This flange carries the output of a robot's shoulder-size joint into the next housing. Datum: its rear face, z = 0, towards the gear.

- Behind it: a bearing race, 118 across, with eight M10 threads on a 96 circle. A 0.2 friction foil between them grips at 0.6. The race has a recess 50 in diameter, 4.1 deep from our datum, where grease must be sealed in.
- Around it: the next housing's socket, 156 bore and 18 deep, its mouth level with z = 0. Its wall is 6.5 thick, with 23 radial holes for M6x16 countersunk screws at mid-depth, 15° apart; a 6 mm dowel takes the 24th place.
- Through it: a cable tube, 30 outside and 26 inside, to be fixed in it.

Peak load is 1,147 N m, as torque or as bending. We need 1,000 a year.

The load comes in on a 96 circle and leaves at 156, so the web between them bends. At peak the pull on the bolt circle is 1,147,000 / (π x 48²) = 158 N/mm, with 14 mm to the rim. On an 8 mm web a strip sum gives about 210 MPa. That is too much for aluminium that is cycled, so I turn it from C45 steel and coat it.

The rim is 16 mm deep radially, which holds blind M6 threads 11 deep. In torsion each M10 has to pass 1,147 / (8 x 0.048) = 3.0 kN, which the foil grips with 5 kN of clamping.

A 50 mm hub centres the flange in the race. Its end steps down to 46.1 and leaves room for an O-ring of 1.5 cord, inside the screws. The tube is bonded in a 30.05 bore over about 9 mm, against a 2 mm lip, whose edge is rounded 1.5 where the wires leave.

The model, in CadQuery:

```python
"""Large output flange. Its rear face, the brief's datum, lies at z = -1 here; +z points towards the gear."""

import cadquery as cq

SLIP = 0.04
BOND = 0.05
DOWEL_GRIP = 0.03
LEAD = 0.5  # lead-in chamfer
PITCH = {2: 0.4, 3: 0.5, 4: 0.7, 5: 0.8, 6: 1, 8: 1.25, 10: 1.5, 12: 1.75}
CLEAR = {2: 2.4, 3: 3.4, 4: 4.5, 5: 5.5, 6: 6.6, 8: 9, 10: 11, 12: 13.5}
SEAM_GAP = 1
BAND_WALL = 1.5
SQUEEZED, GLAND_WIDTH, GLAND_GAP = 0.75, 1.3, 0.2  # an O-ring's room in cords, and the gap left at its inner wall
PILOT = 2
CLOCK_ANGLE = 90

neck, socket, flange, web_t, rim = 172, 156, 18, 8, 16
seam_count, seam_d, seam_length, dowel = 23, 6, 16, 6
hub, cord = 50, 1.5
out_count, out_circle, out_d = 8, 96, 10
tube, tube_bore = 30, 26

band_seat = neck - 2 * BAND_WALL
gland_w, gland_h = GLAND_WIDTH * cord, SQUEEZED * cord

back, front, web, dish = -SEAM_GAP, -SEAM_GAP - flange, -SEAM_GAP - web_t, socket - 2 * rim
gland, top = hub - 2 * gland_w, PILOT + gland_h - GLAND_GAP
outer_r, hub_r, tube_r = (socket - SLIP) / 2, (hub - SLIP) / 2, (tube + BOND) / 2

part = (
    cq.Workplane("XZ")
    .moveTo(tube_bore / 2 + 1.5, web)
    .lineTo(dish / 2 - 1, web)
    .tangentArcPoint((1, -1))
    .lineTo(dish / 2, front + LEAD)
    .lineTo(dish / 2 + LEAD, front)
    .lineTo(outer_r - LEAD, front)
    .lineTo(outer_r, front + LEAD)
    .lineTo(outer_r, back - LEAD)
    .lineTo(outer_r - LEAD, back)
    .lineTo(hub_r, back)
    .lineTo(hub_r, PILOT - 0.3)
    .lineTo(hub_r - 0.3, PILOT)
    .lineTo(gland / 2, PILOT)
    .lineTo(gland / 2, top)
    .lineTo(tube_r + LEAD, top)
    .lineTo(tube_r, top - LEAD)
    .lineTo(tube_r, web + PILOT)
    .lineTo(tube_bore / 2, web + PILOT)
    .lineTo(tube_bore / 2, web + 1.5)
    .tangentArcPoint((1.5, -1.5))
    .close()
    .revolve(360, (0, 0, 0), (0, 1, 0))
)

# Clearance holes for the output bolts
part = part.cut(
    cq.Workplane("XY", origin=(0, 0, back))
    .polarArray(out_circle / 2, 0, 360, out_count)
    .circle(CLEAR[out_d] / 2)
    .extrude(-flange)
)


def radial_hole(d, depth):
    """A flat-bottomed hole drilled into the rim along -x."""
    return (
        cq.Workplane("YZ", origin=(socket / 2 - depth, 0, back - flange / 2))
        .circle(d / 2)
        .extrude(depth + LEAD)
    )


# The threads for a socket's screws, and the seat of its dowel
tap_depth = seam_length - (band_seat - socket) / 2 + 1.5 * PITCH[seam_d]
thread = radial_hole(seam_d, tap_depth).union(
    radial_hole(seam_d - PITCH[seam_d], tap_depth + 2 * PITCH[seam_d])
)
pitch = 360 / (seam_count + 1)  # the dowel takes one place
for k in range(1, seam_count + 1):
    part = part.cut(thread.rotate((0, 0, 0), (0, 0, 1), CLOCK_ANGLE + k * pitch))
part = part.cut(radial_hole(dowel - DOWEL_GRIP, dowel + 4).rotate((0, 0, 0), (0, 0, 1), CLOCK_ANGLE))

result = part
```
